A parcel drone stands on straight legs, and this brace ties the front and rear leg on one side so that they don't splay when it lands with some drag. The leg axes are parallel and 222 mm apart; each leg carries a bonding socket of 20.2 mm bore, facing the other, with its bottom 15 mm and its mouth 34 mm from the leg axis. A hard landing bends the brace by about 9 N m at each socket mouth, in opposite senses. It works outdoors, every gram counts, and 80 are needed a year.

The load is bending at the two ends, so a thin round tube suits it: the metal lies far from the axis, and the tube bonds straight into the sockets. I take 20 mm outside diameter, which leaves 0.2 mm on the diameter for adhesive. The length is 222 − 2 × 15 = 192 mm, so both ends seat on the socket bottoms and set the leg spacing.

With a 0.8 mm wall the section modulus is 223 mm³, and 9 N m gives about 40 MPa. That is low for 7075-T6, so the bond and the sockets will limit the joint before the tube does. The tube is sawn square from stock. It has no holes, because a hole near a socket mouth would weaken it where it bends most.

The part in CadQuery (millimetres):

```python
"""Rung."""

import cadquery as cq

LEG_SPAN = 222
GEAR_WALL = 0.8
RUNG_D = 20
TEE_STOP = 15

d = RUNG_D
wall = GEAR_WALL
length = LEG_SPAN - 2 * TEE_STOP

result = cq.Workplane("XY").circle(d / 2).circle(d / 2 - wall).extrude(length)
```
